- First reduction gear behind a small motor, used in two wheel drives and one roller drive of a floor robot; one part must serve all three.
- Turns on a fixed 2 mm steel pin. Datum: the lower thrust face, z = 0; the upper one is at z 9.7.
- Driven by a PA6 pinion: 12 teeth, module 0.5, shift +0.3, centre 15.5 mm away, z 0 to 4.7.
- Drives a PA6 gear, module 0.6, shift -0.3, z 5.3 to 8.9: 52 teeth at 19.2 mm, or 40 teeth at 15.6 mm.
- The 52-tooth gear has a hub of 5.1 mm radius below its rim.
- Worst load: roller jammed, with its motor cut out at 23 mNm. Fastest: its pinion at 11,000 rpm.
- Greased, closed case, 5 to 40 °C room.
- 300,000 a year.

The centres fix the teeth: 2 × 15.5 / 0.5 - 12 = 50 on the wheel, and 2 × 19.2 / 0.6 - 52 = 12 on the pinion. The 40-tooth mate gives 12 as well, so one gear fits all three drives.

Acetal runs well against PA6 and on a steel pin, and moulds accurately. The pinion is shifted out by 0.3, since 12 teeth at 20° would otherwise be undercut. The wheel is shifted in to match its mate.

A jammed roller's motor puts 23 × 50 / 12 = 96 mNm on the pinion, or 96 / 3.6 = 27 N at its teeth. Over the 3.6 mm of shared face that is 27 / (3.6 × 0.6 × 0.3) = 42 MPa, against a yield of about 65.

The wheel is 3.5 mm wide and stays under the next gear. A 1.5 mm deep ring recess thins its web so that it shrinks evenly. Overall length is 9.2 mm, leaving 0.5 mm of end play, and the bore is 2.15 mm.

The part in CadQuery (millimetres):

```python
"""First gear. The lower thrust face, z = 0 in the brief, lies at z 2.3 here; the gear is drawn 0.2 above it."""

import math
import cadquery as cq


def polar(r, angle):
    return (r * math.cos(math.radians(angle)), r * math.sin(math.radians(angle)))


PIN_D = 2
BACKLASH = 0.2  # of a pair of gears, in modules
FIRST_WHEEL = (0.5, 50)
FIRST_PINION = (0.6, 12)
SHIFT = 0.3
GEAR_LOW = 2.5
GEAR_HIGH = 11.7


def gear(module, teeth, z0, z1, shift=0, turn=0):
    """Involute spur teeth of 20 degrees; the middle of one tooth stands at the angle turn."""
    pitch, pressure = module * teeth / 2, math.radians(20)
    base, tip, root = pitch * math.cos(pressure), pitch + module * (1 + shift), pitch - module * (1.25 - shift)
    involute = lambda r: math.tan(a := math.acos(min(base / r, 1))) - a
    thick = module * (math.pi / 2 + 2 * shift * math.tan(pressure)) - BACKLASH * module / 2
    half = lambda r: math.degrees(thick / (2 * pitch) + involute(pitch) - involute(r))
    waist = (root + tip) / 2
    profile = cq.Workplane("XY").workplane(offset=z0)
    for k in range(teeth):
        mid = turn + 360 * k / teeth
        start = polar(root, mid - half(root))
        profile = profile.lineTo(*start) if k else profile.moveTo(*start)
        profile = (
            profile
            .threePointArc(polar(waist, mid - half(waist)), polar(tip, mid - half(tip)))
            .lineTo(*polar(tip, mid + half(tip)))
            .threePointArc(polar(waist, mid + half(waist)), polar(root, mid + half(root)))
        )
    return profile.close().extrude(z1 - z0)


def teeth(size, pinion, z0, z1):
    """Pinions are shifted out and have a tooth on X; their wheels are shifted in and have a gap there."""
    return gear(*size, z0, z1, SHIFT if pinion else -SHIFT, 0 if pinion else 180 / size[1])


FIRST_FACE = GEAR_LOW + 3.5


def make_first_gear():
    wheel = teeth(FIRST_WHEEL, False, GEAR_LOW, FIRST_FACE)
    pinion = teeth(FIRST_PINION, True, FIRST_FACE, GEAR_HIGH)
    groove = (
        cq.Workplane("XZ")
        .polyline([(4.8, FIRST_FACE), (5, FIRST_FACE - 1.5), (9.8, FIRST_FACE - 1.5), (10, FIRST_FACE)])
        .close()
        .revolve(360, (0, 0, 0), (0, 1, 0))
    )
    bore = cq.Workplane("XY").workplane(offset=GEAR_LOW).circle((PIN_D + 0.15) / 2).extrude(GEAR_HIGH - GEAR_LOW)
    return wheel.union(pinion).cut(groove).cut(bore)


result = make_first_gear()
```
